A worm wheel swings a prosthetic thumb through this one pin, which keys the wheel to the thumb's carrier. Both sit on a common 3 mm spindle.

Datum: the carrier's face next to the wheel, 4.45 mm from the spindle's axis.
- Into the carrier (7075 aluminium): a blind round hole, 2.5 mm in diameter and 5.5 mm deep. The pin is bonded there.
- Into the wheel (hardened steel, 10.8 mm in diameter, 3.75 mm wide, almost touching the face): a notch with parallel walls 2.55 mm apart, open outward, its floor 2.78 mm from the spindle's axis. The pin must not reach past the wheel's far side, where a bush flange runs.

The drive peaks at 1.28 N m in both directions, and play here shows as a loose thumb. The place is greased and covered. Make 300 a year.

At 4.45 mm, 1.28 N m becomes 288 N. The notch has flat walls, so the pin is square there and bears on a face instead of a line: 288 / (2 × 3.4) = 42 MPa, as about 2 mm of its width lies inside the wheel and 3.4 mm of its length is flat. At 2.52 mm across it leaves 0.03 mm in the notch, which keeps the thumb's play small.

The square is 3.6 mm long and ends 0.15 mm or so inside the wheel's far face. The other end is round, 2.47 mm in diameter and 5 mm long, with 0.03 mm for adhesive. Being round, it can turn to line up with the notch before the adhesive sets.

The load acts about 1.7 mm from the carrier's face and bends the round section with 490 / 1.48 = 330 MPa. I use 420 stainless, turned from square stock, hardened and ground, which also resists wear against the hard wheel. A small lead-in eases the round tip into its hole. The square's corners are bevelled at the shoulder, and its free end has a 0.2 mm bevel all round: it enters the notch with 0.015 mm to spare on each side, and a sharp end can catch on the wheel.

The part in CadQuery (millimetres):

```python
"""Carrier pin."""

import cadquery as cq

DRIVE_PIN_W = 2.5
CARRIER_PIN_X = (-5.0, 0.0, 3.6)
RUN = 0.03
PRESS = 0.02


def turned(*profile):
    """A profile of (x, radius) revolved about X."""
    return cq.Workplane("XY").polyline(profile).close().revolve(360, (0, 0, 0), (1, 0, 0))


def pin_end(d, tip, shoulder):
    """The turned end of a square pin, with a lead-in at its tip and on the square's corners."""
    r = d / 2
    return [(tip, r - 0.2), (tip + 0.2, r), (shoulder, r), (shoulder, 1.5), (shoulder + 0.5, 2)]


def square_pin(d, tip, shoulder, top):
    width = DRIVE_PIN_W + PRESS
    square = cq.Workplane("YZ", origin=(tip, 0, 0)).rect(width, width).extrude(top - tip)
    return (
        turned((tip, 0), *pin_end(d, tip, shoulder), (top, 2), (top, 0))
        .intersect(square)
        .faces(">X")
        .edges()
        .chamfer(0.2)  # leads the square into the wheel's notch
    )


result = square_pin(DRIVE_PIN_W - RUN, *CARRIER_PIN_X)
```
